This is the barrel of a single-acting lift cylinder, two per truck and 600 a year. It stands upright beside a mast rail.

A base plug closes the foot with a 49.9 mm spigot, 8 long. A threaded collar goes over the head and will be made to suit your outside diameter. Their shoulders are 1,715 apart, and both are welded on. The piston's seal is for a 50 mm bore; its free lip measures 50.7 and has to go in from the top without being cut.

Pressure reaches 120 bar. At the end of the stroke the piston stops against the head and pulls the barrel with 23.6 kN. The rail's face is 35 from the cylinder's axis.

The seal runs along this bore for its whole life, so the finish inside decides the stock. I use cylinder tube that is sold honed to H8, 50 by 60, in weldable S355, and saw it to 1,715 mm. No long bore has to be machined.

The 5 mm wall is ample: 12 × 50 / (2 × 5) = 60 MPa around the tube, and 23,600 / 864 = 27 MPa along it at the end stop. The outside stays 5 mm clear of the rail.

Only the mouth needs work. A short countersink opens it to 52 mm. Below that, a 15° cone narrows from 51.2 to 50 over 2.2 mm. Because 51.2 is wider than the free lip, the seal enters loose and is squeezed gently, with no edge to cut it.

The model, in FreeCAD:

```python
"""Cylinder tube."""

import math
import FreeCAD as App
import Part
from FreeCAD import Vector

HEAVY = 25
SHELF_Z = 375
RAM_OD = 60
RAM_BORE = 50
RAM_Z = SHELF_Z + HEAVY
RAM_BASE_H = 60
COLLAR_Z = 2175
LEAD_IN = 15
MOUTH_D = 52
CONE_D = 51.2


def profile(steps):
    """Half section of a turned piece, from (diameter, z)."""
    points = [Vector(d / 2, 0, z) for d, z in steps]
    return Part.Face(Part.makePolygon(points + points[:1]))


def lead_in(small, large, angle=LEAD_IN):
    """Length of the cone between two diameters."""
    return (large - small) / 2 / math.tan(math.radians(angle))


length = COLLAR_Z - RAM_Z - RAM_BASE_H
rim = length - (MOUTH_D - CONE_D) / 2
barrel = profile([
    (RAM_BORE, 0),
    (RAM_OD, 0),
    (RAM_OD, length),
    (MOUTH_D, length),
    (CONE_D, rim),
    (RAM_BORE, rim - lead_in(RAM_BORE, CONE_D)),
]).revolve(Vector(0, 0, 0), Vector(0, 0, 1), 360)

result = barrel
Part.show(result)
```
